We want a headlamp at the right-hand side of the wheelchair, held from the body's flat rear wall.

Behind the wall is a post with two M5 threads, one 116 mm above the other; take the lower as datum. The lamp's axis points forward, 100.5 mm outboard and 131 mm above it, and its back lies in the plane of the wall's outer face. The back is 44 mm across, with two M5 threads 30 mm apart on a level line and a 5.6 mm cable leaving from the centre. A computer case begins 42 mm above the lamp's axis. A cable grommet on the wall reaches to 27 mm inboard of the threads.

The lamp weighs 180 g. Door frames will catch it, so allow 100 N fore or aft at the lamp. One a chair, 100 a year.

The wall's face and the lamp's back lie in one plane, so a flat plate does the job with no bend. I laser-cut it from 6 mm 6061-T6.

A 22 mm wide foot runs down the post and takes both screws through 5.5 mm holes. It reaches 10 mm inboard, well short of the grommet. From its top a 24 mm high arm leads out to a 46 mm high head behind the lamp, which stays 19 mm below the computer case. The head has two 5.5 mm holes for the lamp and a 10 mm hole for its cable.

A knock bends the arm across its thickness. At the foot's edge the lever is 88 mm, so 100 N gives 8.8 N m, and 24 by 6 mm of section sees 61 MPa. An 8 mm radius eases the inner corner where arm and foot meet.

CAD program (build123d, mm):

```python
"""Lamp bracket. x = 0 is the middle of the chair and y = 0 the floor, with -x outboard and y up.

The lower thread, the datum, is at (-234.5, 350); the face at z = 6 lies on the wall.
"""

from math import radians, sin, tan
from build123d import *

BODY_X = 246
HOOD_T = 1.5
TUB_X = BODY_X - HOOD_T
POST = 20
WALL_SCREWS_Z = (350, 466)
LAMP_X = -335
LAMP_Z = 481
BRACKET_T = 6
CLEAR = {3: 3.4, 4: 4.5, 5: 5.5, 6: 6.6, 8: 9, 10: 11, 12: 12.5}


def outline(*corners):
    """A face through corners (x, y) or (x, y, radius)."""
    points, ends, edges = [Vector(*c[:2]) for c in corners], [], []
    for k, corner in enumerate(corners):
        p = points[k]
        if len(corner) < 3:
            ends.append((p, p))
            continue
        back, on = (points[k - 1] - p).normalized(), (points[(k + 1) % len(points)] - p).normalized()
        half = radians(back.get_angle(on)) / 2
        ends.append((p + back * corner[2] / tan(half), p + on * corner[2] / tan(half)))
        crown = p + (back + on).normalized() * corner[2] * (1 / sin(half) - 1)
        edges.append(Edge.make_three_point_arc(ends[-1][0], crown, ends[-1][1]))
    edges += [Edge.make_line(ends[k - 1][1], ends[k][0]) for k in range(len(ends)) if (ends[k - 1][1] - ends[k][0]).length > 1e-6]
    face = Face(Wire(edges))
    return face if face.normal_at().Z > 0 else -face


def holes(diameter, centres, mode=Mode.SUBTRACT):
    with Locations(*centres):
        Circle(diameter / 2, mode=mode)


post = POST / 2 - TUB_X
with BuildPart() as part:
    with BuildSketch():
        add(outline((post + 10, 340, 4), (post + 10, LAMP_Z + 14, 4), (LAMP_X + 26, LAMP_Z + 14, 4), (LAMP_X + 16, LAMP_Z + 23, 4), (LAMP_X - 42, LAMP_Z + 23, 6),
                    (LAMP_X - 42, LAMP_Z - 23, 6), (LAMP_X + 16, LAMP_Z - 23, 4), (LAMP_X + 26, LAMP_Z - 10, 4), (post - 12, LAMP_Z - 10, 8), (post - 12, 340, 4)))
        holes(CLEAR[5], [*((post, z) for z in WALL_SCREWS_Z), (LAMP_X - 15, LAMP_Z), (LAMP_X + 15, LAMP_Z)])
        holes(10, [(LAMP_X, LAMP_Z)])
    extrude(amount=BRACKET_T)

result = part.part
```
